A patient table's top rolls lengthwise on four rollers, one near each corner. Each needs a block that stands on a cross beam and holds the roller and, beside it, a magnet lock.

The beam is 80 mm wide, with two M8 threads in its 12 mm roof, 20 apart across the table and 22 from the roller's axis toward the table's middle. The roller's axis lies 22 above the beam. Its stud is 10 mm across: 11 mm plain, then 12 of M10 x 1. The roller is 22 in diameter. The lock, 60 x 20, sits on the same face, centred 75 from the roller toward the table's middle, at its height, on two M5 screws 40 apart; its lead leaves from its back.

A roller presses down with up to 3 kN, or pulls up with 1.4 kN when someone sits on the far end, over one side. The top's underside is 40 above the beam. At the end of the top's run a rubber buffer on it, 20 across, has to meet the block 11 from the roller's axis, on the side toward the table's end; it is centred 20 above the beam and 10 in from the face that carries the roller. Half the blocks face left and half right. 1,600 a year.

I want one block for all four corners. It is sawn from S235 bar, 118 x 40 x 30, drilled and zinc plated; steel holds the fine thread and costs little at this size.

The stud gets a reamed seat for its plain shank, so that the thread doesn't carry the 3 kN sideways. The seat is 12 deep from both faces, with 16 mm of M10 x 1 between. A roller can thus go in from either side, and its thread still engages over 11 mm.

The length follows from what it carries: it ends flush with the roller's rim at one end, where the buffer meets it, and 2 mm past the lock at the other. At 30 high it stays 10 under the table top. Two countersunk M8 screws hold it down, and their heads vanish in the upper face.

Three 5.5 mm holes run straight through at the roller's height. The outer two take the lock's screws from behind, and the middle one its lead.

The model, in FreeCAD:

```python
"""Roller block. Its origin lies under the roller, and x points to the table's end; it serves either side."""

import FreeCAD as App
import Part
from FreeCAD import Vector

PY = Vector(0, 1, 0)
NY = Vector(0, -1, 0)
NZ = Vector(0, 0, -1)
CLEARANCE = {3: 3.4, 4: 4.5, 5: 5.5, 6: 6.6, 8: 9, 10: 11}  # ISO 273, medium
TOP_ROLLER = dict(d=22, width=12, neck=1.3, m=10, stud=23, plain=11, pitch=1)  # KRV 22: the thread is on the stud's last 12
TABLE_DECK_Z = 654
TABLE_DECK_T = 8
GUIDE_RAIL_H = 28
CROSS_H = 90
CROSS_Z = TABLE_DECK_Z + TABLE_DECK_T + GUIDE_RAIL_H
LOCK_PITCH = 40
LOCK_IN = 75
TOP_ROLLER_Z = 802
ROLLER_BLOCK = (118, 40, 30)
ROLLER_BLOCK_SCREWS = [(-22, -10), (-22, 10)]


def level(points, z):
    return [Vector(x, y, z) for x, y in points]


def upright(points, y):
    return [Vector(x, y, z) for x, z in points]


def drill(piece, spots, way, d, depth, sink=0, blind=False):
    """The piece with holes. A thread is drawn plain; a blind hole ends in the drill's point."""
    for spot in spots:
        piece = piece.cut(Part.makeCylinder(d / 2, depth, spot, way))
        if sink:
            piece = piece.cut(Part.makeCone(sink / 2, d / 2, (sink - d) / 2, spot, way))
        if blind:
            piece = piece.cut(Part.makeCone(d / 2, 0, 0.3 * d, spot + way * depth, way))
    return piece


def clear(piece, spots, way, m, depth, sunk=False):
    """Clearance holes for screws of size m; countersinks to ISO 10642."""
    return drill(piece, spots, way, CLEARANCE[m], depth, sink=2.24 * m if sunk else 0)


def lock_screws():
    """x and z on a roller block."""
    return [(k * LOCK_PITCH / 2 - LOCK_IN, TOP_ROLLER_Z - CROSS_Z - CROSS_H) for k in (-1, 1)]


(length, width, height), axis = ROLLER_BLOCK, TOP_ROLLER_Z - CROSS_Z - CROSS_H
block = Part.makeBox(length, width, height, Vector(TOP_ROLLER["d"] / 2 - length, -width / 2, 0))
block = clear(block, level(ROLLER_BLOCK_SCREWS, height), NZ, 8, height, sunk=True)
seat = TOP_ROLLER["plain"] + 1
for side, way in ((-1, PY), (1, NY)):  # a reamed seat for the stud's plain shank, and the thread behind it
    block = drill(block, [Vector(0, side * width / 2, axis)], way, TOP_ROLLER["m"] + 0.01, seat, blind=True)
block = drill(block, [Vector(0, seat - width / 2, axis)], PY, TOP_ROLLER["m"], width - 2 * seat)
block = clear(block, upright(lock_screws() + [(-LOCK_IN, axis)], -width / 2), PY, 5, width)  # the lock's lead goes through the middle one

result = block
Part.show(result)
```
